Plugs for two voltages fit the same base, and this small part makes the base refuse the wrong one. The factory sets it one way round or the other.
- It sits on a boss 6 x 5.6 mm. Datum: centre of the boss's top.
- A rectangular hole, 4.4 mm along x and 3.4 mm along y, runs down 5.5 mm and opens into a hollow. It narrows by about 0.1 mm on the way.
- The boss's two y faces each have a slot 1.2 mm wide and 2 mm deep from the top.
- Each plug has a free hole on one side of the centre line x = 0 only, and a solid face on the other.
- A wrong plug may be pushed on with 40 N.
- It is pressed in by hand, without glue, and must not pull out with the plug.
- The setting should be easy to see on a black base. 100,000 a year.

Two settings from one part means a pin wholly on one side of the centre. Mine is 1.3 x 1.8 mm, centred 0.7 mm off, so it spans 0.05 to 1.35 mm from the centre line. Turned half round, it lands on the other side without overlap. It stands 5.2 mm above a 1.1 mm plate. At 40 N it sees about 23 MPa just below its chamfered tip.

Two legs, 0.7 mm thick, go down the hole and catch under it with barbs that overlap the edge by 0.4 mm. Bending them that far over 5.7 mm strains them by 1.5 x 0.7 x 0.4/5.7² = 1.3%, which polyamide takes easily. A 1 mm rib drops into either of the boss's slots.

It's injection moulded in green PA6 V0, so the setting shows against black. The tool parts under the plate and needs one slide for the legs.

The part in build123d (millimetres):

```python
"""Coding key."""

from build123d import *

DRAFT = 0.5
WALL = 1.0
PLAY = 0.1
BLEND = 0.2
BOSS = (6, 5.6)
BOSS_H = 4
BOSS_SLOT = (1.2, 2)
SOCKET = (4.4, 3.4)
DECK_T = 1.5
KEY_T, KEY_PIN, KEY_PIN_X, KEY_PIN_H, KEY_POCKET, KEY_POCKET_X = 1.1, (1.3, 1.8), -0.7, 5.2, (1.2, 2.8), 0.8
LEG_X, LEG_T, LEG_W, LEG_Z = SOCKET[0] / 2 - PLAY, 0.7, 3, -BOSS_H - DECK_T - 0.2
KEY_LEG = [(LEG_X - LEG_T, 0), (LEG_X - LEG_T, LEG_Z - 1.3), (LEG_X - PLAY, LEG_Z - 1.3), (LEG_X + 0.45, LEG_Z - 0.3), (LEG_X + 0.45, LEG_Z),
           (LEG_X, LEG_Z), (LEG_X, 0)]


def block(x0, x1, width, z0, z1, y=0, mode=Mode.ADD):
    """A drafted block or pocket that narrows from z0 toward z1."""
    with BuildSketch(Plane(((x0 + x1) / 2, y, z0)), mode=Mode.PRIVATE) as base:
        Rectangle(x1 - x0, width)
    extrude(base.sketch, z1 - z0, taper=DRAFT, mode=mode)


with BuildPart() as key:
    with BuildSketch():
        RectangleRounded(*BOSS, 0.5)
        with Locations((BOSS[0] / 2, 0), (-BOSS[0] / 2, 0)):
            Rectangle(0.6, 1, mode=Mode.SUBTRACT)
        with Locations((0, BOSS[1] / 2), (0, -BOSS[1] / 2)):
            Rectangle(1, 0.6, mode=Mode.SUBTRACT)
    extrude(amount=KEY_T)
    fillet(key.edges().group_by(Axis.Z)[-1], BLEND)
    with BuildSketch(Plane((KEY_PIN_X, 0, KEY_T))):
        RectangleRounded(*KEY_PIN, 0.4)
    extrude(amount=KEY_PIN_H, taper=1)
    chamfer(key.edges().group_by(Axis.Z)[-1], BLEND)
    with BuildSketch(Plane.XZ):  # two barbed legs snap under the deck
        Polygon(*KEY_LEG, align=None)
        mirror(about=Plane.YZ)
    extrude(amount=LEG_W / 2, both=True)
    with BuildSketch(Plane.XZ.offset(LEG_W / 2)):  # rib in the boss's slot
        SlotOverall(2 * BOSS_SLOT[1] - 0.4, BOSS_SLOT[0] - 0.2, rotation=90)
        split(bisect_by=Plane.XZ)
    extrude(amount=WALL)
    block(KEY_POCKET_X - KEY_POCKET[0] / 2, KEY_POCKET_X + KEY_POCKET[0] / 2, KEY_POCKET[1], KEY_T, 0, mode=Mode.SUBTRACT)

result = key.part
```
